Each trainer has two straps that tie it to a wheelchair. When they are not in use, their hooks hang on the front of the legs, and this part holds one.

Take the centre of the hook's bend as datum. The hook is 6 mm wire bent to an inside radius of 15 mm, open downward, with its strap pulling down toward the foot. From the bend its shank runs 24 mm straight down, then slants across below the bend at 50° to the vertical. The leg's front is a flat, painted 3 mm steel face, 74 mm wide. It has two M4 threads on its centre line, 30 and 52 mm below the datum.

The hook must not slide off forward when the trainer is wheeled about, yet a carer must lift it off with one hand. The only steady load is the pull of the reel's spring; expect knocks from footrests and daily wiping. We need 600 a year.

The load is small, and the shape has an undercut behind the hook. At 600 a year sintered PA12 makes that undercut without a mould, and the dyed nylon doesn't scratch the wire or the paint.

A 29 mm peg fits the hook's 30 mm inside with 0.5 mm all round. Behind a lip 38 mm wide, a gap of 7 mm takes the 6 mm wire. The hook can't move forward past the lip, but it lifts 20 mm, until its shank is just under the peg, and then comes off upward and to the side, along the shank's slant.

The base is 60 mm wide at the leg and tapers to 50 over its 14 mm depth, with rounded edges that shed a footrest. Inside it is hollow, with a 3 mm front and a 3 mm wall round the peg, which saves powder. Two 13 mm bosses carry the screws down to the steel. The heads sit 10 mm deep on 4 mm of nylon, out of the hook's way.

The model, in CadQuery:

```python
"""Hook holder."""

import cadquery as cq

HOLDER_SCREWS = (-30, -52)
HOOK_WIRE, HOOK_R = 6, 18  # its throat of 30 takes wheelchair tubes of 22.2 and 25.4
CLEAR = {3: 3.4, 4: 4.5, 5: 5.5, 6: 6.6, 8: 9, 10: 11}


def tombstone(r, below, corner, z=0):
    return (
        cq.Workplane("XY", origin=(0, 0, z))
        .moveTo(r, 0)
        .threePointArc((0, r), (-r, 0))
        .lineTo(-r, corner - below)
        .tangentArcPoint((corner, -corner))
        .lineTo(r - corner, -below)
        .tangentArcPoint((corner, corner))
        .close()
    )


HOLDER_H, HOLDER_PEG = 14, HOOK_R - HOOK_WIRE / 2 - 0.5

body = cq.Solid.makeLoft([tombstone(30, 69, 3).val(), tombstone(25, 68, 3, HOLDER_H).val()], True)
holder = cq.Workplane(obj=body).faces(">Z").edges().fillet(2.5)

# the hook hangs on this
peg = cq.Workplane("XY", origin=(0, 0, HOLDER_H)).circle(HOLDER_PEG).extrude(HOOK_WIRE + 1)
holder = holder.union(peg).union(tombstone(HOOK_R + 1, 18, 3, HOLDER_H + HOOK_WIRE + 1).extrude(4))

holder = holder.cut(tombstone(22, 64, 2).extrude(HOLDER_H - 3))
holder = holder.cut(cq.Workplane("XY").circle(HOLDER_PEG - 3).extrude(HOLDER_H + HOOK_WIRE + 2))

screws = [(0, w) for w in HOLDER_SCREWS]
holder = holder.union(cq.Workplane("XY").pushPoints(screws).circle(6.5).extrude(HOLDER_H - 3))
holder = (
    holder.copyWorkplane(cq.Workplane("XY", origin=(0, 0, HOLDER_H)))
    .pushPoints(screws)
    .cboreHole(CLEAR[4], 8.2, HOLDER_H - 4, HOLDER_H)
)

result = holder
```
